This is the face the customer sees first: the cover over the robot's top shell. We need 50,000 a year.

Datum: the body's vertical axis and the shell's flat top; x to the robot's left, y forward.
- At the rear a rim of 152.3 mm inside radius stands 2.4 mm high.
- The shell, 3.2 mm thick, has a 3.3 mm hole at (60, -30) and a 3.3 mm slot at (-95, 75), which runs toward the hole.
- A fixed turret, 78.8 mm across, rises at (0, 12).
- Two 12 mm buttons stand at (±10, 101), their faces 2.8 mm above the shell. Flanges 14.2 mm across lie below; the panel must keep the buttons in.
- At the front a bumper slides 0.3 mm below the shell's top level. Its inner edge, at radius 149 mm, must stay covered.

Buttons mustn't get pressed in the carton. The surface should look polished and take daily wiping.

The panel is a plain disc in polycarbonate, injection moulded in a polished cavity, since its looks are its main job. Bare polycarbonate scratches easily, though, and would soon turn dull under daily wiping. The face therefore gets a UV-cured hard coat, about 0.01 mm thick, which changes none of the fits below. It is sprayed on after moulding, and the back stays bare for the adhesive film.

It is 3 mm thick. That puts its face 0.2 mm above the buttons, so flat packing rests on the panel and not on them. The radius of 152 mm leaves 0.3 mm to the rear rim and covers the bumper's inner edge by 3 mm. A 0.6 mm chamfer ends level with the rim, so no sharp edge stands out.

The turret's hole is 79.6 mm, 0.4 mm clear all round. The button holes are 12.3 mm: free for a 12 mm button, too small for its 14.2 mm flange.

Two 3 mm pegs, 2.8 mm long, stay within the shell's thickness. One sits in the round hole and fixes the position. The other sits in the slot, which stops rotation but lets the distance between them vary with shrinkage. The back is otherwise flat, for adhesive film.

Solid pegs would be as thick as the panel itself, where a polished face allows about half that: they would show as sink marks. Each peg therefore has a 1.4 mm hole up its middle, 2.8 mm deep, which leaves a wall of 0.8 mm, about a quarter of the panel's thickness.

The part in CadQuery (millimetres):

```python
"""Top panel, drawn upside down: +z points to the floor. The shell's flat top is at z = 21.6, and the panel's face at z = 18.6."""

import cadquery as cq

SIDES = (1, -1)  # left, right
TOP_Z = 18.6
PANEL_T = 3
SHELL_Z = TOP_Z + PANEL_T
PANEL_R = 152
LIDAR_Y = 12
TURRET_HOLE_R = 39.8
BUTTON_X = 10
BUTTON_Y = 101
BUTTON_D = 12

BUTTONS = [(s * BUTTON_X, BUTTON_Y) for s in SIDES]
PANEL_PEGS = [(60, -30), (-95, 75)]


def make_top_panel():
    """Its face gets a UV-cured hard coat, about 0.01 mm thick, which isn't drawn."""
    panel = cq.Workplane("XY", origin=(0, 0, TOP_Z)).circle(PANEL_R).extrude(PANEL_T).faces("<Z").edges().chamfer(0.6)
    pegs = (
        cq.Workplane("XY", origin=(0, 0, SHELL_Z))
        .pushPoints(PANEL_PEGS)
        .circle(3 / 2)
        .circle(1.4 / 2)  # cores the pegs, against sink marks in the face
        .extrude(2.8)
    )
    holes = (
        cq.Workplane("XY", origin=(0, 0, TOP_Z))
        .pushPoints([(0, LIDAR_Y)])
        .circle(TURRET_HOLE_R)
        .pushPoints(BUTTONS)
        .circle((BUTTON_D + 0.3) / 2)
        .extrude(PANEL_T)
    )
    return panel.union(pegs).cut(holes)


result = make_top_panel()
```
